Each leg of a six-legged robot turns on an upright post fixed in a plastic plate. This part is that post's bearing surface; 120 a year. Datum: the plate's top face, z up.
- Plate: 10 ± 0.4 mm thick, with a 7 mm reamed hole and a 3 mm deep well below it for a 12 mm washer.
- An M4 bolt comes up from the well, clamps the part to the plate at 0.5 N m, and runs on through it to carry a washer and nut above the leg.
- Leg: 6.5 mm bore, 21 mm long. It must turn freely with the top nut tight.
- The leg must not rub on the plate.
- Foot load: 4.1 N, 100 mm out from the axis.

The bolt has to be rigid before the leg goes on, so the sleeve itself is the bolt's first nut. Its lower 9.5 mm is tapped M4, and above that the bore is 4.2 mm and clear.

A 14 × 0.8 mm flange sits on the plate. It takes the clamp and also keeps the leg off the plate. The clamp bends this thin flange with an estimated 350 MPa, which is why I turn the sleeve from 7075 aluminium, good for 500.

The 7.04 mm spigot presses into the hole. It is 6.2 mm long and ends short of the washer even in the thinnest plate, so the bolt always squeezes plastic and not the spigot. The journal is 6.42 mm, 0.08 under the bore, and 21.5 mm long, so the nut seats on metal and leaves the leg 0.5 mm of end play.

The part in build123d (millimetres):

```python
"""Pivot sleeve. The flange lies on z = 0."""

from build123d import *

ON_FACE = (Align.CENTER, Align.CENTER, Align.MIN)
UNDER_FACE = (Align.CENTER, Align.CENTER, Align.MAX)
SHEET = 10
SHEET_TOLERANCE = 0.4  # either way, as extruded
M4_CLEAR = 4.2
BOSS_H = 21
PIVOT_BORE = 6.5
WIDE_WASHER_D, WIDE_WASHER_T = 14, 0.8  # the washer over the leg, and the sleeve's flange under it
END_PLAY = 0.5  # outlasts the routed boss's tolerance
SLEEVE_D, SLEEVE_L, SLEEVE_CHAMFER = PIVOT_BORE - 0.08, BOSS_H + END_PLAY, 0.2  # the journal
BOLT_D = 4
BOLT_WELL = 3
SLEEVE_SEAT, SLEEVE_PRESS = 7, 0.04  # reamed seat and interference
SPIGOT_GAP = 2 * SHEET_TOLERANCE  # the spigot ends short of the washer even in the thinnest sheet
SPIGOT_D, SPIGOT_L = SLEEVE_SEAT + SLEEVE_PRESS, SHEET - BOLT_WELL - SPIGOT_GAP
SLEEVE_TOP, SLEEVE_BORE_L = WIDE_WASHER_T + SLEEVE_L, 19  # clear of the bolt so deep, and tapped M4 below

with BuildPart() as sleeve:
    Cylinder(SPIGOT_D / 2, SPIGOT_L, align=UNDER_FACE)
    Cylinder(WIDE_WASHER_D / 2, WIDE_WASHER_T, align=ON_FACE)
    Cylinder(SLEEVE_D / 2, SLEEVE_TOP, align=ON_FACE)
    ends = sleeve.edges().filter_by(GeomType.CIRCLE).sort_by(Axis.Z)
    chamfer([ends[0], ends[-1]], SLEEVE_CHAMFER)
    with Locations((0, 0, SLEEVE_TOP)):
        CounterBoreHole(BOLT_D / 2, M4_CLEAR / 2, SLEEVE_BORE_L)  # tapped M4

result = sleeve.part
```
